The last pinion of a servo drives the output wheel and sees the highest tooth force in the train. Heights are from the thrust washer under it.
- It runs free on a fixed 2 mm ground pin, in grease.
- The output wheel has 40 teeth, module 0.4, profile shift -0.35, at 10.4 mm centres, and lies from 0.2 to 4.0.
- A driving wheel, 2.2 mm thick, has to be fixed on it from 4.3 to 6.5, without slip at 0.35 N m.
- A brass bush face limits it at 6.7.
- The output's torque at stall is 1.04 N m.
- The shop has no hone for a bore this small.
- 30,000 a year.

At these centres the pinion has 12 teeth. A profile shift of +0.35 avoids undercut, which begins below about +0.3 at this count. The root is 4.08 mm across, so 1 mm of steel is left round the pin.

The tooth force is 1.04 / 0.008 = 130 N, and the contact stress about 1,440 MPa. That needs a hard face on a tough core: 16MnCr5, case hardened.

The same teeth run on over the top 2.3 mm, turned down to 5 mm, and serve as the spline for the driving wheel. One hobbing pass cuts both, and the full-height teeth below form the shoulder that the wheel is pressed against.

The length of 6.55 mm leaves 0.15 of float. The bore is 2.01 mm, reamed before hardening. Hardening and pressing both disturb it, so it is lapped back to size at the end. Lead-ins of 0.2 mm help it onto the pin.

The part in CadQuery (millimetres):

```python
"""Third pinion, drawn upside down: z = 0 is the end of its turned-down stub, which is the top in the servo.

WHEEL_3_Z and PINION_3_Z are heights in the servo, where the top of the thrust washer is at 27.4.
"""

from math import acos, cos, degrees, pi, radians, sin, tan
import cadquery as cq


class Teeth:
    def __init__(self, count, module, shift, backlash=0.015):
        self.count = count
        self.module = module
        self.shift = shift
        self.backlash = backlash  # taken off each tooth

    @property
    def pitch_r(self):
        return self.module * self.count / 2

    @property
    def base_r(self):
        return self.pitch_r * cos(radians(PRESSURE_ANGLE))

    @property
    def tip_r(self):
        return self.pitch_r + self.module * (1 + self.shift)

    @property
    def root_r(self):
        return self.pitch_r - self.module * (1.25 - self.shift)


PRESSURE_ANGLE = 20
PINION_3 = Teeth(12, 0.4, 0.35)
WHEEL_3_Z = (31.7, 33.9)
PINION_3_Z = (27.45, 34)
STUB_TOOTH = 1.1
EDGE = 0.15
PIN_BORE, PIN_LEAD = 2.01, 0.2


def span(heights):
    return heights[1] - heights[0]


def turned(*profile):
    """A round piece, from the (diameter, z) corners of its half section."""
    section = cq.Workplane("XZ").polyline([(d / 2, z) for d, z in profile]).close()
    return section.revolve(360, (0, 0, 0), (0, 1, 0))


def polar(r, angle):
    return r * cos(radians(angle)), r * sin(radians(angle))


def half_tooth(teeth, r):
    """Half the angle that an involute tooth takes at radius r, in degrees."""
    alpha = radians(PRESSURE_ANGLE)
    at_r = acos(min(1, teeth.base_r / r))
    thickness = teeth.module * (pi / 2 + 2 * teeth.shift * tan(alpha)) - teeth.backlash
    return degrees(thickness / (2 * teeth.pitch_r) + tan(alpha) - alpha - tan(at_r) + at_r)


def flank(teeth, inner, outer):
    """Radius and half angle along a flank: straight up to the base circle, then involute."""
    radii = [inner] + [teeth.base_r + (outer - teeth.base_r) * k / 6 for k in range(7)]
    return [(r, half_tooth(teeth, r)) for r in radii]


def toothed(teeth, outer):
    """The outline of a spur gear with a tooth on +X."""
    inner, pitch = teeth.root_r, 360 / teeth.count
    side = flank(teeth, inner, outer)
    outline = cq.Workplane("XY")
    for k in range(teeth.count):
        middle = k * pitch
        rise = [polar(r, middle - half) for r, half in side]
        fall = [polar(r, middle + half) for r, half in reversed(side)]
        outline = (
            outline.spline(rise)
            .threePointArc(polar(outer, middle), fall[0])
            .spline(fall)
            .threePointArc(polar(inner, middle + pitch / 2), polar(inner, middle + pitch - side[0][1]))
        )
    return outline.close()


def stub_d(pinion):
    """A pinion's teeth run on, turned down to this diameter, as the spline that carries its wheel."""
    return round(2 * (pinion.root_r + STUB_TOOTH * pinion.module), 1)


def pinion_profile(pinion, length, stub_l):
    """The turned blank, as (diameter, z) from the stub's end."""
    stub, tip = stub_d(pinion), 2 * pinion.tip_r
    return [(stub - 2 * EDGE, 0), (stub, EDGE), (stub, stub_l), (tip, stub_l), (tip, length - EDGE), (tip - 2 * EDGE, length)]


def pinion_on_stub(pinion, length, stub_l):
    mouth = PIN_BORE + 2 * PIN_LEAD
    bore = [(mouth, length), (PIN_BORE, length - PIN_LEAD), (PIN_BORE, PIN_LEAD), (mouth, 0)]
    blank = turned(*pinion_profile(pinion, length, stub_l), *bore)
    return blank.intersect(toothed(pinion, pinion.tip_r + 0.01).extrude(length))


PINION_3_SIZE = PINION_3, span(PINION_3_Z), PINION_3_Z[1] - WHEEL_3_Z[0]

result = pinion_on_stub(*PINION_3_SIZE)
```
